- Job: close the bottom of a small open liquid cell that stands in a spectrophotometer's beam, and keep its two side walls apart.
- Datum: the holder's floor and the cell's vertical centre line.
- Side walls: flat quartz glass faces, 2 mm either side of centre.
- Windows: flat quartz glass plates, 5 mm in front of and behind centre.
- All neighbours end flush at the holder's floor.
- The lowest light beam is centred 8.5 mm up and is 3 mm high. It must pass above this part.
- Sample is scarce, so dead volume under the beam should be small.
- Every joint must hold liquid without tainting it, through ethanol, short bleach rinses and 121 °C.
- Landing in the holder: up to 3 N.
- The workshop cuts no strip from plate narrower than twice the plate's thickness.
- 20,000 a year.

The neighbours fix two dimensions: 4 mm between the walls and 10 mm between the windows. The thickness is mine to choose.

The beam's lower edge is at 8.5 − 1.5 = 7 mm. A 3.2 mm block leaves 3.8 mm below it, and takes up 4 × 10 × 3.2 = 128 microlitres that would otherwise be sample. It also gives every joint a 3.2 mm high face.

I use quartz glass like the neighbours, so the joints can be fused without glue and all pieces expand alike. A section of 4 × 3.2 mm is too narrow for this workshop to cut from plate, so the block is a length of drawn bar, ground to size.

The floor and the joint faces are polished, and the underside is left matt. All edges stay sharp: a bevel would leave a groove at the seam, where sample could lodge. The 3 N landing load is negligible on a solid block.

The part in FreeCAD (millimetres):

```python
"""Base. Block that forms the chamber's floor and spaces the side walls."""

import FreeCAD as App
import Part
from FreeCAD import Vector

PATH = 10  # light path, window to window
SLOT = 4  # width of the chamber
BASE = 3.2  # below the lowest standard beam height, 8.5

base = Part.makeBox(SLOT, PATH, BASE, Vector(-SLOT / 2, -PATH / 2, 0))

result = base
Part.show(result)
```
